An arm on a router's cutting head carries the moving end of a drag chain, well behind the head. Take the head's back face, its centreline and the level of the chain bracket's underside as datum. The head has two M5 threads at ±12 mm, 24 mm down. The chain is 66 mm wide, and its bracket takes two M5 at 9 mm to the right, 167 and 201 mm back. The chain's last link is 36 mm high. It runs to the left from a pivot 24 mm left of the centreline and 18.5 mm up, and at one end of travel swings down by up to 37 degrees. A cable clip and an earth stud, both M5, stand 66 and 109 mm to the right, 76 mm back. Someone may lean on the bracket with 150 N. Chips and coolant reach it, and 300 a year are needed.

A hand on the bracket decides the material. At 184 mm back, 150 N gives about 27 N m at the flange. On a strip 50 mm wide, 3 mm of sheet would see 364 MPa, over the yield of S355. With 4 mm it is 205 MPa in the bend and about 260 MPa across the two screw holes, so it springs back.

The strip is laser-cut and zinc-plated, 218 mm long, with a 44 mm flange folded down against the head. The flange goes 20 mm below its screws, which gives them a lever to hold the load.

A side arm, 30 mm wide, reaches 118 mm to the right for clip and stud. At the rear left corner a notch, 10 by 72 mm, lets the last link swing down past the edge. Everything on top screws into pressed-in M5 nuts, so no loose nut has to be held underneath.

The part in CadQuery (millimetres):

```python
"""Chain strip."""

import cadquery as cq

CLEARANCE = {3: 3.4, 4: 4.5, 5: 5.5, 6: 6.6, 8: 9.0}
CLINCH_HOLE = 6.4  # self-clinching nut M5
PLATE = 12
CELL = 40
HG20 = dict(width=20, height=17.5, screw=5, hole=6, seat=9, body=(50.5, 44), top=30, skirt=4.6, holes=(36, 32), cap=10, scraper=3.5, nipple=11, port=(6, 0.75))
CHAIN_END_SCREW = 33
CHAIN_END_SCREWS = 34
X_CHAIN_BACK = 102
X_CHAIN_PIN = -24
SHEET_CORNER = 4
ARM_SHEET, ARM_RADIUS = 4, 8
STRIP, STRIP_LENGTH, STRIP_FLANGE, STRIP_SCREWS, STRIP_SCREW_DROP = (-25, 25), 218, 44, (-12, 12), 24
STRIP_NOTCH = (10, 72)  # lets the last link swing down at the left end of X
STRIP_ARM, STRIP_ARM_AT, STRIP_CLIP, STRIP_EARTH = (118, 30), 76, 66, 109  # carries the cable clip and the earth stud

X_PLATE_FRONT = CELL + HG20["top"] + PLATE  # with X_CHAIN_BACK, from the head's back face to the chain's middle
STRIP_CLIP_AT, STRIP_EARTH_AT = (STRIP_CLIP, STRIP_ARM_AT), (STRIP_EARTH, STRIP_ARM_AT)
STRIP_NUTS = [(X_CHAIN_PIN + CHAIN_END_SCREW, X_PLATE_FRONT + X_CHAIN_BACK + j * CHAIN_END_SCREWS / 2) for j in (-1, 1)] + [STRIP_CLIP_AT, STRIP_EARTH_AT]
STRIP_HOLES = [(x, -STRIP_SCREW_DROP) for x in STRIP_SCREWS]


def round_corners(part, thick):
    """The corners of the blank."""
    edges = part.edges("%LINE").filter(lambda edge: abs(edge.Length() - thick) < 0.001)
    return edges.fillet(SHEET_CORNER)


outer = ARM_RADIUS + ARM_SHEET
strip = (
    cq.Workplane("YZ", origin=(STRIP[0], 0, 0))
    .moveTo(0, -STRIP_FLANGE)
    .lineTo(0, -outer)
    .tangentArcPoint((outer, outer))
    .lineTo(STRIP_LENGTH, 0)
    .lineTo(STRIP_LENGTH, -ARM_SHEET)
    .lineTo(outer, -ARM_SHEET)
    .tangentArcPoint((-ARM_RADIUS, -ARM_RADIUS))
    .lineTo(ARM_SHEET, -STRIP_FLANGE)
    .close()
    .extrude(STRIP[1] - STRIP[0])
)
arm = (
    cq.Workplane("XY")
    .center(STRIP_ARM[0] / 2, STRIP_ARM_AT)
    .rect(*STRIP_ARM)
    .extrude(-ARM_SHEET)
)
notch = (
    cq.Workplane("XY")
    .center(STRIP[0] + STRIP_NOTCH[0] / 2, STRIP_LENGTH - STRIP_NOTCH[1] / 2)
    .rect(*STRIP_NOTCH)
    .extrude(-ARM_SHEET)
)
screw_holes = cq.Workplane("XZ").pushPoints(STRIP_HOLES).circle(CLEARANCE[5] / 2).extrude(-ARM_SHEET)
nut_holes = cq.Workplane("XY").pushPoints(STRIP_NUTS).circle(CLINCH_HOLE / 2).extrude(-ARM_SHEET)

part = round_corners(strip.union(arm).cut(notch), ARM_SHEET)
result = part.cut(screw_holes).cut(nut_holes)
```
